- Last gear of the drive to a robot vacuum's side brush; it also carries the brush below it.
- Datum: the underside of a bronze bush, 6 bore and 6 long, on the upright axis; z up.
- Driven by a nylon pinion: module 0.5, 12 teeth, shifted +0.3, at z 6.3 to 11.1, 17.75 away. Ratio 59:12.
- Gearcase floor: z 5.7. A fixed pad of 4.4 on the lid, at z 10.6, takes upward knocks.
- Brush hub: its top is at z −0.2, with a square socket of 4.3, 4.8 deep. A 2.2 screw, seated at z −7 and 9.5 long, holds it from below.
- 250 rpm; 0.12 N m when the brush jams.
- Greased above the bush, dust and wet grit below it.
- 200,000 needed each year.

Making gear, shaft and brush drive in one moulding saves a joint that a jam would load every time. Acetal slides well in bronze, runs well against the nylon pinion and takes up little water.

The 59 teeth are 3.8 wide and carry 0.12 / 0.01475 = 8 N in a jam. A collar of 8 rests on the bush and lifts the teeth 0.9 clear of the floor.

The journal is 5.94 and ends 0.2 below the bush. The hub is screwed up against that shoulder, so the screw clamps hub to gear and the shaft keeps 0.2 of end play.

A square of 4.2, 4.6 long, takes the torque instead of the screw. At its tapered end, leaving out the screw's hole, the shear is about 0.12 N m / (0.208 × 4.1³) = 8 MPa.

A core of 3 from above keeps the shaft from sinking and gives room for the screw's tip. The web is dished to 1.8. The gate is on the hub.

The part in CadQuery (millimetres):

```python
"""Side output gear. Here z = 0 is the floor under the robot; the brief's datum, the bush's underside, is at BUSH_Z = 12.6."""

import math
import cadquery as cq

DRAFT = 0.75
THIN = 1.8
PLAY = 0.2
SMALL_PILOT = 1.75
SIDE_GEARS = [(0.5, 12, 58), (0.5, 12, 59)]
BUSH_Z = 12.6
SIDE_HUB_Z = 3.6


def polar(r, angle):
    return r * math.cos(math.radians(angle)), r * math.sin(math.radians(angle))


def level(z):
    return cq.Workplane("XY", origin=(0, 0, z))


def teeth(module, count, z0, z1, shift=0):
    """Spur gear, 20 degrees, with a tenth of the module off each tooth for backlash."""
    pitch, pressure = module * count / 2, math.radians(20)
    base, root, tip = pitch * math.cos(pressure), pitch - (1.25 - shift) * module, pitch + (1 + shift) * module
    middle = (root + tip) / 2

    def involute(r):
        a = math.acos(base / r)
        return math.tan(a) - a

    def half(r):
        return math.degrees((math.pi / 2 + 2 * shift * math.tan(pressure) - 0.1) / count + involute(pitch) - involute(r))

    def on(k, r, side):
        return polar(r, 360 * k / count + side * half(r))

    profile = level(z0).moveTo(*on(0, root, -1))
    for k in range(count):
        if k:
            profile = profile.lineTo(*on(k, root, -1))
        profile = (
            profile.threePointArc(on(k, middle, -1), on(k, tip, -1))
            .lineTo(*on(k, tip, 1))
            .threePointArc(on(k, middle, 1), on(k, root, 1))
        )
    return profile.close().extrude(z1 - z0)


def dish(d, bore, z0, z1, lean):
    """Ring at z0, drawn to z1 and narrowing on the way."""
    inset = abs(z1 - z0) * math.tan(math.radians(lean))
    return (
        cq.Workplane("XZ")
        .polyline([(bore / 2, z0), (d / 2, z0), (d / 2 - inset, z1), (bore / 2 + inset, z1)])
        .close()
        .revolve(360, (0, 0), (0, 1))
    )


SHIFT = 0.3  # profile shift, plus on the pinions and minus on their wheels


def gear_wheel(module, count, z0, z1, hub, shift=-SHIFT):
    """Toothed rim on a web of 1.8."""
    d, depth = module * (count - 9), (z1 - z0 - THIN) / 2
    return (
        teeth(module, count, z0, z1, shift)
        .cut(dish(d, hub, z0, z0 + depth, 3))
        .cut(dish(d, hub, z1, z1 - depth, 3))
    )


SIDE_SQUARE = 4.2
SIDE_SHOULDER = BUSH_Z - PLAY
SIDE_GEAR_TOP = BUSH_Z + 10.4

bush_top = BUSH_Z + 6
square = cq.Sketch().rect(SIDE_SQUARE, SIDE_SQUARE).vertices().fillet(0.4)

result = (
    gear_wheel(SIDE_GEARS[1][0], SIDE_GEARS[1][2], bush_top + 0.6, SIDE_GEAR_TOP, 8)
    .union(level(bush_top).circle(8 / 2).extrude(0.6))
    .union(level(SIDE_SHOULDER).circle(5.94 / 2).extrude(bush_top - SIDE_SHOULDER))  # runs in the 6 x 10 x 6 bush
    .union(level(SIDE_SHOULDER).placeSketch(square).extrude(SIDE_HUB_Z + 4.2 - SIDE_SHOULDER, taper=DRAFT))
    .cut(level(SIDE_GEAR_TOP).circle(3 / 2).extrude(BUSH_Z + 2 - SIDE_GEAR_TOP, taper=DRAFT))
    .cut(level(SIDE_HUB_Z).circle(SMALL_PILOT / 2).extrude(bush_top - SIDE_HUB_Z))
)
```
